Three places in a toy's drive need a small 8-tooth gear, and one design should fill them all. Yearly need: 450,000.

- Every shaft is 2 mm steel, knurled to 2.2 mm across where the gear sits; the gear must turn with it.
- Place 1, on the motor: drives a 32-tooth spur gear, module 0.5, 20 degrees, 2.2 mm wide, profile shift -0.35, at 10 mm centres.
- Places 2 and 3: each drives a crown gear at right angles, with 20 radial teeth between radii of 4.6 and 5.8 mm. The crown's tooth tips lie 1.65 mm from this gear's axis, the roots 2.75 mm.
- At least 4.5 mm of length is free at each place.
- About 6,300 rpm at the motor; about 7 mN m at the slowest shaft.
- The spur gear and both crown gears are acetal.
- Greased, indoors, and quiet enough for a living room.

Greased acetal runs quietly on its own kind and grips a knurl, and at this number it is injection moulded.

Eight teeth of module 0.5 would be badly undercut at standard proportions. The profile is therefore shifted out by 0.35, matching the spur gear's -0.35, so the 10 mm centres hold. That thickens the tooth's foot and puts the root at 3.1 mm diameter, which leaves 0.56 mm of wall over the bore. The tips are shortened to 5.15 mm diameter, and so clear the crown's roots by 0.175 mm.

The bore is 1.98 mm and straight right through; together with the knurl it makes the press fit.

A length of 3.5 mm overlaps the 2.2 mm spur gear with room for error in pressing, covers the crown's 1.2 mm ring, and still fits the tightest place. Both ends are alike in shape, so it can go on either way round.

The part in build123d (millimetres):

```python
"""Pinion."""

from math import acos, cos, degrees, pi, radians, sin, tan
from build123d import *

CUT = Mode.SUBTRACT


def polar(centre, radius, angle):
    return centre[0] + radius * cos(radians(angle)), centre[1] + radius * sin(radians(angle))


PIN_DRAFT = 0.6
THIN_D = 2
TIGHT = 0.02
MODULE, SHIFT, BACKLASH = 0.5, 0.35, 0.1
PINION_T = 8
WORM_WHEEL_T = 24
LAST_T = 12
PINION_L = 3.5


def spot(axis, u, v, w):
    """The point at w along an axis and (u, v) across it."""
    return Vector({"x": (w, u, v), "y": (u, w, v), "z": (u, v, w)}[axis])


def peg(at, d, axis, start, end, draft=PIN_DRAFT):
    """A round boss or hole, d across at its start."""
    plane, length = Plane(spot(axis, *at, start), z_dir=spot(axis, 0, 0, end - start)), abs(end - start)
    return Solid.make_cone(d / 2, d / 2 - length * tan(radians(draft)), length, plane) if draft else Solid.make_cylinder(d / 2, length, plane)


def hole(at, d, axis, start, end):
    """A straight hole for a shaft or a screw."""
    return peg(at, d, axis, start, end, 0)


def spur(teeth, start, end, backlash=BACKLASH):
    """Involute teeth along z, the first on +x. Pinions are shifted out and their wheels in."""
    shift = SHIFT if teeth <= LAST_T else 0 if teeth == WORM_WHEEL_T else -SHIFT
    pitch, angle = MODULE * teeth / 2, radians(20)
    base, root, tip = pitch * cos(angle), pitch - MODULE * (1.25 - shift), pitch + MODULE * (shift + (0.8 if shift > 0 else 1))
    involute = lambda a: tan(a) - a
    half = lambda r: degrees((pi * MODULE / 2 + 2 * shift * MODULE * tan(angle) - backlash / 2) / (2 * pitch) + involute(angle) - involute(acos(min(base / r, 1))))
    low, edges = max(base, root), []
    for k in range(teeth):
        at = lambda r, side, step=0: Vector(*polar((0, 0), r, 360 * (k + step) / teeth + side * half(r)), start)
        edges += [Edge.make_three_point_arc(at(low, side), at((low + tip) / 2, side), at(tip, side)) for side in (-1, 1)]
        edges += [Edge.make_line(at(tip, -1), at(tip, 1)), Edge.make_line(at(root, 1), at(root, -1, 1))]
        if root < base:
            edges += [Edge.make_line(at(root, side), at(low, side)) for side in (-1, 1)]
    return Solid.extrude(Face(Wire(edges)), (0, 0, end - start))


with BuildPart() as pinion:
    add(spur(PINION_T, 0, PINION_L))
    add(hole((0, 0), THIN_D - TIGHT, "z", 0, PINION_L), mode=CUT)

result = pinion.part
```
